In a robot's upper frame, a 2 mm head plate is screwed down on the flange of a welded bulkhead, and welding leaves that flange anywhere from 1 to 6 mm too low for the front cover, 3 mm being the nominal gap. The flange is 376 mm long, with a flat 26 mm deep from its free edge to the bend, and has three M6 screws 12 mm behind that edge, one in the middle and one 150 mm to each side. The gap has to be filled so that the thin plate isn't pulled down between the screws; it is a damp place, and each of the 500 machines a year takes one.

Loose washers would fill the gap only at the three screws, and a 2 mm plate could still bend between them. One strip under all three supports it along 356 mm of the flange and can't be dropped one washer at a time.

The strip is 24 mm wide and starts flush with the flange's free edge, so it ends 2 mm short of the bend and lies flat. The three 6.6 mm holes keep it in place once the screws are in.

It is drawn at the nominal 3 mm. The fitter measures the gap and picks the thickness from a set between 1 and 6 mm, all cut from the same outline. Laser cutting suits that, since a new thickness needs only another sheet. The corners have a 4 mm radius for the fitter's fingers, and zinc plating adds only about 8 µm a side, which doesn't upset the height.

The part in CadQuery (millimetres):

```python
"""Head shim, drawn where it lies in the robot: z is the height over the floor, with the flange's top at 1103; the flange's free edge is at y = -80, and the middle screw at x = 0."""

import cadquery as cq

CLEAR = {3: 3.4, 4: 4.5, 5: 5.5, 6: 6.6, 8: 9}  # ISO 273 medium
SHOULDER_Z = 1106
BULK_Y = -50
BULK_HALF = 228
SHIM_T = 3  # the shim is picked from 1 to 6 to set the head plate at the front cover's height
HEAD_SCREWS = [(x, BULK_Y - 18) for x in (-150, 0, 150)]


shim = (
    cq.Workplane("XY", origin=(0, 0, SHOULDER_Z))
    .center(0, HEAD_SCREWS[0][1])
    .rect(2 * BULK_HALF - 100, 24)
    .extrude(-SHIM_T)
    .edges("|Z")
    .fillet(4)
    .faces(">Z")
    .workplane(origin=(0, 0, SHOULDER_Z))
    .pushPoints(HEAD_SCREWS)
    .hole(CLEAR[6])
)

result = shim
```
